Four spacers hold a small deck 15 mm above the base of a toy car, so 80,000 are needed a year. Both plates are 2.5 thick and have slots 3 mm wide where the spacers stand; a 2.3 × 8 tapping screw comes through the slot at each end and must find its thread in the spacer. The deck carries a battery box of about 60 g, which children pull off and press back on by hand. They may also take the screws out and put them in again.

Each screw passes 2.5 of plate and enters the post by 5.5, so the two take 11 of the 15 mm and never meet. One bore serves both. It is Ø1.8 at the ends, with 0.3 lead-ins, and narrows slightly to the middle so that a core pin can be drawn from each end.

The post is moulded in PP, which is tough enough for a screw to be driven more than once. The core is Ø4.9, leaving a wall of about 1.5 around the bore, and four ribs 1.5 thick widen it to 6.4 without a thick lump of plastic.

The foot has to bridge a 3 mm slot. A flange of Ø8 × 0.8 rests 2.5 on each side of it. At the top, the rib ends span the deck's slot in the same way.

The part in build123d (millimetres):

```python
"""Short post."""

import math
from build123d import *

ON_FLOOR = (Align.CENTER, Align.CENTER, Align.MIN)
RIB_DRAFT = 0.5
LEAD_IN = 0.3
PILOT_D = 1.8
SHORT_POST_L = 15
POST_D, POST_FLANGE_D, POST_FLANGE_T = 4.9, 8, 0.8
POST_RIBS_D, POST_RIB_T = 6.4, 1.5


def slope(degrees):
    return math.tan(math.radians(degrees))


length = SHORT_POST_L

bore, mouth, waist = PILOT_D / 2, PILOT_D / 2 + LEAD_IN, PILOT_D / 2 - length / 2 * slope(RIB_DRAFT)
with BuildPart() as spacer:
    Cylinder(POST_FLANGE_D / 2, POST_FLANGE_T, align=ON_FLOOR)
    with BuildSketch(Plane.XY.offset(POST_FLANGE_T)):
        Circle(POST_D / 2)
        Rectangle(POST_RIBS_D, POST_RIB_T)
        Rectangle(POST_RIB_T, POST_RIBS_D)
    extrude(amount=length - POST_FLANGE_T, taper=RIB_DRAFT)
    with BuildSketch(Plane.XZ):
        Polygon((0, 0), (mouth, 0), (bore, LEAD_IN), (waist, length / 2), (bore, length - LEAD_IN), (mouth, length), (0, length), align=None)
    revolve(axis=Axis.Z, mode=Mode.SUBTRACT)

result = spacer.part
```
